- Connects a camera servo's output shaft to a fixed cheek, so that the servo turns the head round it.
- Datum: root of the servo shaft; x runs outward along the tilt axis.
- Shaft: 3 mm across with flats 2.2 mm apart, x 0 to 2.4.
- The head's hollow trunnion turns round the hub: bore 5.3 mm, x 3.0 to 6.9.
- Cheek: a slot 3.86 mm wide and 5.2 mm high, x 8.6 to 10.3.
- Torque: 25 mN·m at most, when the servo's clutch slips. Swing 90° at 60°/s.
- The hub is pushed on before the cheek closes over it, and can't be reached afterwards.
- Yearly need: 100,000.

A 5 mm round body passes the trunnion with 0.15 mm to spare all round, and each end has its own pair of flats. Acetal is stiff enough and slides well if the trunnion touches it. The part is moulded along its axis, with a 1.6 mm bore right through.

The inner pocket is 0.02 mm under the shaft's size, so it stays on by a light push fit. This is the tighter joint: 25 N·mm on flats 2.0 mm across and 2.4 mm long peaks at about 15 MPa, well within acetal's strength.

The outer flats are 3.8 mm apart and 3 mm long, from x 7.3 to 10.3, and fill the cheek's slot with 0.03 mm a side. If the hub creeps outward, its round shoulder meets the cheek after 1.3 mm, with 1.1 mm of the shaft still engaged. No screw or glue is needed.

CAD program (CadQuery, mm):

```python
"""Tilt hub. Keys the servo's output to the left cheek. Here x counts from the middle of the head: the brief's datum, the root of the servo shaft, is at x = 7."""

import cadquery as cq

HUB_D = 5
HUB_FLATS = 3.8
HUB_SHOULDER_X = 14.3
HUB_X1 = 17.3
SPLINE_X0 = 7
SPLINE_X1 = 9.4
SPLINE_D = 3
SPLINE_FLATS = 2.2


def spline(x0, x1, grow=0):
    """The servo's output shaft, with two flats."""
    end = cq.Workplane("YZ", origin=(x0, 0, 0))
    flats = end.rect(SPLINE_FLATS + grow, 10).extrude(x1 - x0)
    return end.circle((SPLINE_D + grow) / 2).extrude(x1 - x0).intersect(flats)


hub = (
    cq.Workplane("XY")
    .polyline([
        (SPLINE_X0, 0.8),
        (SPLINE_X0, HUB_D / 2 - 0.3),
        (SPLINE_X0 + 0.3, HUB_D / 2 - 0.08),
        (HUB_SHOULDER_X, HUB_D / 2),
        (HUB_X1, HUB_D / 2 - 0.04),
        (HUB_X1, 0.8),
    ])
    .close()
    .revolve(360, (0, 0, 0), (1, 0, 0))
)

flats = (
    cq.Workplane("YZ", origin=(HUB_SHOULDER_X, 0, 0))
    .pushPoints([(HUB_FLATS / 2 + 1, 0), (-HUB_FLATS / 2 - 1, 0)])
    .rect(2, 6)
    .extrude(HUB_X1 - HUB_SHOULDER_X)
)

result = hub.cut(flats).cut(spline(SPLINE_X0, SPLINE_X1 + 0.2, -0.02))
```
